Inside each fork of a 2 t pallet truck, a rod pushes on the rocker that carries the load roller. Its two end eyes are separate parts.

- Eye to eye, the pin centres are 932.6 mm apart. One end must adjust by 5 mm either way, so that both forks lift level, and then lock.
- Each eye has an M22 x 1.5 thread, 31 mm deep, starting 88 mm from its pin. The lock nut is 11 mm thick and 34 mm across flats.
- The force is compression, up to 37 kN.
- The underside of the fork's top plate comes within 18 mm of the rod's axis during the lift, at the rocker's end. Where the rod meets the other eye, it stays 25 mm or more away.
- The fork is open below, so expect floor dust and damp.
- Quantity: 400 a year.

A rod this long fails by buckling first. Between pins 932 mm apart, a 30 mm steel bar buckles at about 95 kN, two and a half times the load. A 24 mm bar would manage 39 kN, which is no margin. At 30 mm it still passes 3 mm under the fork's top plate.

It is bright C45 bar, turned only at the ends and powder coated. The body is 733 mm long. One stud is 26 mm long and screws in until the shoulder meets the eye. The other is 49 mm, which leaves room for the lock nut and the adjustment; the eye then holds on 20 to 30 mm of thread. This long stud must point away from the rocker: the nut's corners reach 19.6 mm from the axis, and at the rocker's end they would strike the top plate. Length changes in half turns, 0.75 mm each, because both eyes must end up in line.

A relief 19.6 mm in diameter lets the thread run out. There the stress is 37,000 / 302 = 123 MPa.

CAD program (build123d, mm):

```python
"""Push rod."""

from functools import cache
from math import cos, hypot, radians, sin
from build123d import *

CRANK_AT = (140, 225)
FINGER, FINGER_LEAN = 52, 12
ROCKER_AT = (-780, 152)
ROCKER_LEVER = 35
ROCKER_LEAN = 42
EYE_LENGTH = 88
ROD_D = 30
ROD_THREAD = 22
ROD_STUD = 26
ROD_ADJUST = 18


def polar(at, length, angle):
    return (at[0] + length * cos(radians(angle)), at[1] + length * sin(radians(angle)))


FINGER_ANGLE = -90 - FINGER_LEAN
ROD_REAR = polar(CRANK_AT, FINGER, FINGER_ANGLE)
LEVER_ANGLE = 90 + ROCKER_LEAN
ROD_FRONT = polar(ROCKER_AT, ROCKER_LEVER, LEVER_ANGLE)
ROD_CENTRES = hypot(ROD_REAR[1] - ROD_FRONT[1], ROD_REAR[0] - ROD_FRONT[0])
ROD_BODY = round(ROD_CENTRES - 2 * EYE_LENGTH - ROD_ADJUST - 6)


def outline(*corners):
    """A face through corners (u, v) or (u, v, radius)."""
    with BuildSketch() as s:
        add(Face(Wire.make_polygon([c[:2] for c in corners])))
        for c in corners:
            if len(c) > 2:
                fillet(s.vertices().sort_by_distance((*c[:2], 0))[0], c[2])
    face = s.sketch.face()
    return face if face.normal_at().Z > 0 else -face


def turned(*profile):
    """Revolves (radius, z) corners about z."""
    return revolve(Plane.XZ * outline(*profile), Axis.Z)


ROD_FAR_STUD = ROD_STUD + ROD_ADJUST + 5


def stud(length):
    """A rod end from its shoulder: relief, M22 x 1.5, chamfer."""
    r = ROD_THREAD / 2
    return [(ROD_D / 2, 0), (r - 1.2, 0), (r - 1.2, 3), (r, 3), (r, length - 1.2), (r - 1.2, length), (0, length)]


@cache
def make_push_rod():
    with BuildPart() as p:
        turned(*[(r, -z) for r, z in stud(ROD_STUD)[::-1]], *[(r, ROD_BODY + z) for r, z in stud(ROD_FAR_STUD)])
    return p.part


result = make_push_rod()
```
